This body links the pitch and flange drives of an 80 kg robot. Origin: where the pitch axis (y, left) crosses the flange axis (z, up); mm.

- Right, at y −100: pitch cover, pilot Ø154, twelve M5 on Ø169. Inside it turns a reducer case, Ø150, as far as y −82.
- Below, at z −137: flange reducer, pilot Ø95 × 23, eight M5 on Ø112. Its input gear meets the lower cross shaft.
- Left: cross shafts along y at z 0 and −84, in Ø42 carriers seated at y 57, four M5 on Ø54. Their Ø87 wheels run up to y 81. Cover at y 86, M5 at (x, z) = (±40, 40), (±43, −42), (±43, −126).
- Between: the forearm's head swings 210°. Its radius is 75 from y −66 to −43, then 56 to y 45. Its left end runs on a bearing that sits on the upper carrier.

Peaks: 941 N m pitch, 344 N m flange. Greased inside, dust outside. 300 a year.

The body is a fork round the forearm's head, with a ring on the right, a gear case on the left and a bridge below. Weight at the arm's tip loads every joint, so it is A356, sand cast and heat treated to T6. It is cast on its side, with one core for the fork and one for the flange reducer's seat, and milled from three sides.

The bridge follows the head: it clears the 75 mm radius by 5 and the 56 mm radius by 2.5. The gear case starts at y 47, 2 mm off the forearm.

Two Ø91 rooms clear the wheels by 2 mm. They leave 7.5 mm of wall outside and a 10 mm floor for the carriers' threads. The upper carrier's four threads and the lower one's top two break through this floor into the fork, so all eight carrier screws are set with thread lock, in threads free of oil: it keeps the grease in and the dust out. The lower Ø42 bore runs on 50 mm deep, into the flange reducer's gear room, where the gears meet.

The ring is 15 mm thick round its Ø154 bore. Three M10 × 1 ports let grease in and out.

The part in CadQuery (millimetres):

```python
"""Wrist body."""

import math
import cadquery as cq

UP = (0, 0, 1)
DOWN = (0, 0, -1)
LEFT = (0, 1, 0)
RIGHT = (0, -1, 0)
FORE = (1, 0, 0)
SCREW, PITCH = 5, 0.8
PLUG, PLUG_PITCH = 10, 1  # grease plugs, DIN 908
DRILL_POINT = 140
TAP_RUNOUT = 3  # pitches drilled past a blind thread
LEAD = 0.5  # the chamfer at the mouth of a bore

STOCK, DRAFT = 4, 1.5  # on sand castings
REDUCER_PILOT_D, REDUCER_CIRCLE = 95, 112
WRIST_BOTTOM, WRIST_RING_R, WRIST_RING_BORE, WRIST_RING_Y = -137, 92, 154, (-100, -72)
WRIST_CENTRES, SIDE_CASE_Y, SIDE_FLOOR, SIDE_ROOM_D = 1.5 * 56, (47, 86), 57, 91
WRIST_CHEEK = [(72, WRIST_BOTTOM - 5), (90.5, -14)]
WRIST_BRIDGE = [(70, WRIST_BOTTOM - 4), (74, -104, 14), (42, -80, 14)]
WRIST_ROOF = [(68.5, WRIST_BOTTOM - 5), (71, -105, 16), (12, -58.5, 20)]
SIDE_CASE_HALF_W, SIDE_CASE_R = 53, 24
SIDE_CASE = [(SIDE_CASE_HALF_W + 0.7, WRIST_BOTTOM - 4), (SIDE_CASE_HALF_W + 0.7, SIDE_CASE_HALF_W + 0.7, SIDE_CASE_R)]
COVER_SCREWS = [(k * x, z) for x, z in ((40, 40), (43, -WRIST_CENTRES / 2), (43, -126)) for k in (-1, 1)]
CARTRIDGE_D, CARTRIDGE_CIRCLE = 42, 54
RING_CIRCLE = 169


def facing(at, out):
    """The workplane through a point whose z is out; its x is the frame's x."""
    return cq.Workplane(cq.Plane(at, FORE, out))


def outline(points, y, by=0):
    """The wire of a convex outline in x and z at y, moved inward."""
    wire = cq.Workplane("XZ", origin=(0, y, 0))
    for k, point in enumerate(points):
        before, here, after = (complex(*p[:2]) for p in (points[k - 1], point, points[(k + 1) % len(points)]))
        coming, going = (here - before) / abs(here - before), (after - here) / abs(after - here)
        turn = going / coming
        at = here + 1j * by * (coming + going) / (1 + turn.real)
        r = point[2] - by if len(point) > 2 else 0
        back = r * turn.imag / (1 + turn.real)
        start, end = at - coming * back, at + going * back
        wire = wire.lineTo(start.real, start.imag) if k else wire.moveTo(start.real, start.imag)
        if r:
            centre = start + 1j * coming * r
            middle = centre + r * (at - centre) / abs(at - centre)
            wire = wire.threePointArc((middle.real, middle.imag), (end.real, end.imag))
    return wire.close().val()


def drafted(half, y0, y1, draft=DRAFT):
    """A body that narrows from y0 to y1, from the half of its outline on the side of +x, which runs upward."""
    points = half + [(-p[0], *p[1:]) for p in half[::-1]]
    by = abs(y1 - y0) * math.tan(math.radians(draft))
    return cq.Workplane(obj=cq.Solid.makeLoft([outline(points, y0), outline(points, y1, by)], True))


def turned(profile, places):
    """A profile revolved about the workplane's z at each of its points."""
    body = cq.Workplane("XZ").polyline(profile).close().revolve(360, (0, 0, 0), (0, 1, 0)).val()
    return places.eachpoint(lambda loc: body.moved(loc), useLocalCoordinates=True)


def point_length(d):
    return d / 2 / math.tan(math.radians(DRILL_POINT / 2))


def bore(at, out, d, depth):
    """A round cut with a chamfer at its mouth."""
    r = d / 2
    return turned([(0, -depth), (r, -depth), (r, -LEAD), (r + LEAD, 0), (0, 0)], facing(at, out))


def tapped(places, depth):
    """Blind threads."""
    r, drill = SCREW / 2, SCREW - PITCH
    shoulder = depth + TAP_RUNOUT * PITCH
    return turned(
        [(0, -shoulder - point_length(drill)), (drill / 2, -shoulder), (drill / 2, -depth), (r, -depth), (r, 0), (0, 0)],
        places,
    )


def zero_mark(at, out):
    """A drilled dot. The two at a joint stand in line with the lower arm upright, the forearm level ahead and the flange down."""
    return turned([(0, -2 - point_length(5)), (2.5, -2), (2.5, 0), (0, 0)], facing(at, out))


# Casting
outer, inner = WRIST_RING_Y[0] - STOCK, WRIST_RING_Y[1]
wrist = (
    cq.Workplane("YZ")
    .polyline([(outer, 0), (outer, -WRIST_RING_R), (inner, -WRIST_RING_R - 0.7), (inner, 0)])
    .close()
    .revolve(360, (0, 0, 0), (1, 0, 0))
    .union(drafted(WRIST_CHEEK, inner, outer))
    .union(drafted(WRIST_BRIDGE, inner, inner + 44, draft=1).faces(">Y").edges().fillet(4))
    .union(drafted(WRIST_ROOF, -36, SIDE_CASE_Y[0] + 18, draft=1).faces(">Y").edges().fillet(12))
    .union(drafted(SIDE_CASE, SIDE_CASE_Y[0], SIDE_CASE_Y[1] + STOCK, draft=1))
)

# Reducer seat, ring and side face
wrist = (
    wrist.cut(facing((0, -7, WRIST_BOTTOM), DOWN).rect(154, 200).extrude(10))
    .cut(bore((0, 0, WRIST_BOTTOM), DOWN, REDUCER_PILOT_D, 24))
    .cut(facing((0, 0, WRIST_BOTTOM + 24), DOWN).circle(44 / 2).extrude(-23))
    .cut(tapped(facing((0, 0, WRIST_BOTTOM), DOWN).polarArray(REDUCER_CIRCLE / 2, 22.5, 360, 8, rotate=False), 12))
    .cut(facing((0, WRIST_RING_Y[0], -24), RIGHT).rect(190, 240).extrude(STOCK))
    .cut(bore((0, WRIST_RING_Y[0], 0), RIGHT, WRIST_RING_BORE, 29))
    .cut(tapped(facing((0, WRIST_RING_Y[0], 0), RIGHT).polarArray(RING_CIRCLE / 2, 15, 360, 12, rotate=False), 14))
    .cut(facing((0, SIDE_CASE_Y[1], -43), LEFT).rect(112, 200).extrude(10))
)

# Side case, grease ports and mark
upper, lower = (0, SIDE_FLOOR, 0), (0, SIDE_FLOOR, -WRIST_CENTRES)
ports = facing((0, WRIST_RING_Y[0], -103), RIGHT).pushPoints([(-14, 0), (14, 0)])
for tool in [
    *[
        facing((0, SIDE_CASE_Y[1], z), LEFT).circle(SIDE_ROOM_D / 2).extrude(SIDE_FLOOR - SIDE_CASE_Y[1])
        for z in (0, -WRIST_CENTRES)
    ],
    bore(upper, LEFT, CARTRIDGE_D, 11),
    bore(lower, LEFT, CARTRIDGE_D, 50),
    # These four threads and the top two of the next four open into the fork; thread lock on the screws seals them
    facing(upper, LEFT).polarArray(CARTRIDGE_CIRCLE / 2, 45, 360, 4, rotate=False).circle(SCREW / 2).extrude(-10),
    tapped(facing(lower, LEFT).polarArray(CARTRIDGE_CIRCLE / 2, 45, 360, 4, rotate=False), 12),
    tapped(facing((0, SIDE_CASE_Y[1], 0), LEFT).pushPoints([(x, -z) for x, z in COVER_SCREWS]), 12),
    ports.circle((PLUG - PLUG_PITCH) / 2).extrude(-92),
    facing((0, WRIST_RING_Y[0], -103), RIGHT).pushPoints([(-14, 0), (14, 0)]).circle(PLUG / 2).extrude(-10),
    facing((0, 72, WRIST_BOTTOM), DOWN).circle(PLUG / 2).extrude(-9),
    zero_mark((0, -80, WRIST_RING_R + 0.6), UP),
]:
    wrist = wrist.cut(tool, clean=False)

result = wrist
```
